- Job: keep a wheel's fixed axle from dropping out of its open chassis slot if the nut works loose.
- Datum: axle axis and the chassis plate's face on the nut's side, away from the wheel.
- Axle end: M18, with two vertical flats 15 mm across.
- Plate: 10 mm steel, with a 15.2 mm slot open downward, and a 12 mm through hole centred 20.5 mm above the axle.
- A hardened washer, 33 mm outside, and the nut press on this part with 60 kN.
- Load if the nut is loose: the hanging motor and wheel, 300 N with jolts.
- At most 10 mm of axle length is free between plate and hardened washer.
- Outdoors, mud and rain.
- 3,000 a year.

The part has to tie the axle to the 12 mm hole, so it is a flat washer with one tab bent into the plate. Laser cutting and one bend make it from 3 mm S235 without a die.

The hole in the washer is 18.4 mm round, cut to 15.15 mm across the flats. The disc is 33 mm across, like the washer on top of it. Over the slotted plate about 490 mm² bear, so 60 kN gives about 120 MPa, below the steel's 235 MPa yield.

The tab is 9 mm wide and stands 19 to 22 mm from the axis, in the middle of the hole. It reaches 8 mm into the 10 mm plate, so it does not stick out behind. With 300 N at its tip, bending at its root is 300 × 9.5 / 13.5 mm³ = 211 MPa. The inside bend radius is 2.5 mm. The washer is zinc plated against rust.

The model, in CadQuery:

```python
"""Torque washer. Lies on the flats, and its tab in a hole of the chassis plate: it keeps the shaft from sliding out of the plate's slot.

Z is the axle's axis and Y is up. Z = 0 is the face under the hardened washer; the plate's face is at Z = 3, and the tab runs on into the plate along +Z.
"""

import cadquery as cq

THREAD_D = 18
FLATS = 15
WASHER_D, WASHER_T, TAB_WIDTH, TAB_REACH, TAB_HEIGHT, TAB_BEND = 33, 3, 9, 11, 22, 2.5


def flats_hole():
    flats = cq.Workplane("XY").rect(FLATS + 0.15, WASHER_D).extrude(WASHER_T)
    return cq.Workplane("XY").circle(THREAD_D / 2 + 0.2).extrude(WASHER_T).intersect(flats)


bend_y = TAB_HEIGHT - WASHER_T - TAB_BEND
bend_z = WASHER_T + TAB_BEND

tab = (
    cq.Workplane("YZ")
    .moveTo(WASHER_D / 2 - 3, 0)
    .lineTo(bend_y, 0)
    .tangentArcPoint((TAB_HEIGHT, bend_z), relative=False)
    .lineTo(TAB_HEIGHT, TAB_REACH)
    .lineTo(TAB_HEIGHT - WASHER_T, TAB_REACH)
    .lineTo(TAB_HEIGHT - WASHER_T, bend_z)
    .tangentArcPoint((bend_y, WASHER_T), relative=False)
    .lineTo(WASHER_D / 2 - 3, WASHER_T)
    .close()
    .extrude(TAB_WIDTH / 2, both=True)
)

washer = (
    cq.Workplane("XY")
    .circle(WASHER_D / 2)
    .extrude(WASHER_T)
    .union(tab)
    .cut(flats_hole())
)

result = washer
```
